Two riders side by side lean on a low backrest in an open cart, and this piece is the soft body between its board and its cover. The board's front face is 997 x 192 mm with corners of 53.5 mm radius, and the flanges of six tee nuts, 19 mm across, stand 1.3 mm proud of it. The cover is 1.5 mm leather stretched over the front and sides, and the finished backrest may stand up to 100 mm ahead of the board's front face. Each rider presses with about 200 N over a width of 350 mm, in damp air from -10 to 40 °C; 120 pieces a year.

A rider's 200 N on 350 x 192 mm is only about 3 kPa, so a soft moulded polyurethane foam carries it. Moulding gives the rounded front directly; cutting it from a block would leave edges to shape by hand.

The back is flat and has the board's exact outline, 997 x 192 mm with 53.5 mm corners, so it is glued over its whole area and no board edge stands proud under the leather. Over the six tee nuts the soft foam gives way by 1.3 mm, so it needs no pockets for them. The foam is 76.5 mm thick. With the cover it stands 78 mm ahead of the board, inside the limit.

The front edge is rounded with 32.5 mm all round. The leather then pulls over it without a crease line, and riders meet no hard edge when they slide in from the side. The sides are straight, so the foam lifts out of an open mould.

The part in build123d (millimetres):

```python
"""Back foam. z = 0 is the board's rear face and +z points to the riders; the foam starts on the board's front face, at z = 12."""

import functools
from math import acos, sin, tan
from build123d import *

COVER_T = 1.5
BOARD_T = 12
BACK = ((1000, 195), (1120, 250))
BACK_T = 90


def rounded(points, closed=True):
    """A line through (u, v) or (u, v, corner radius)."""
    corners, edges, ends = [Vector(p[0], p[1]) for p in points], [], []
    for k, (p, corner) in enumerate(zip(points, corners)):
        if len(p) < 3 or p[2] <= 0:
            ends.append((corner, None, corner))
            continue
        a, b = (corners[k - 1] - corner).normalized(), (corners[(k + 1) % len(points)] - corner).normalized()
        half = acos(a.dot(b)) / 2
        ends.append((corner + a * (p[2] / tan(half)), corner + (a + b).normalized() * (p[2] / sin(half) - p[2]), corner + b * (p[2] / tan(half))))
    for k, (start, middle, end) in enumerate(ends):
        if middle is not None:
            edges.append(Edge.make_three_point_arc(start, middle, end))
        following = ends[(k + 1) % len(ends)][0]
        if (closed or k + 1 < len(ends)) and (following - end).length > 1e-5:
            edges.append(Edge.make_line(end, following))
    return Wire(edges)


def outline(points, plane=Plane.XY):
    """A face with rounded corners that looks along its plane's normal."""
    area = sum(a[0] * b[1] - a[1] * b[0] for a, b in zip(points, [*points[1:], points[0]]))
    return plane * Face(rounded(points if area > 0 else points[::-1]))


def oblong(x, y, radius, plane=Plane.XY):
    return outline([(s * x / 2, t * y / 2, radius) for s, t in ((-1, -1), (1, -1), (1, 1), (-1, 1))], plane)


def pad(face, height, edge, taper=0):
    """A block on a face, with its top edge rounded."""
    with BuildPart() as p:
        extrude(face, height, taper=taper)
        fillet(p.faces().sort_by(Axis(face.center(), face.normal_at()))[-1].edges(), edge)
    return p.part


def made(material, finish, **more):
    def mark(make):
        make = functools.cache(make)
        make.entry = {"folder": make.__name__[5:], "material": material, "finish": finish, **more}
        return make
    return mark


BACKS = [(*size, BACK_T, 55, 34) for size in BACK]


def upholstery(size, depth=COVER_T, z=0):
    width, length, height, corner, edge = size
    return pad(Pos(0, 0, z) * oblong(width - 2 * depth, length - 2 * depth, corner - depth), height - depth - z, edge - depth)


def foam(size):
    with BuildPart() as p:
        add(upholstery(size, z=BOARD_T))
    return p.part


@made("foam", "#e8dfae plastic")
def make_back_foam():
    return foam(BACKS[0])


result = make_back_foam()
```
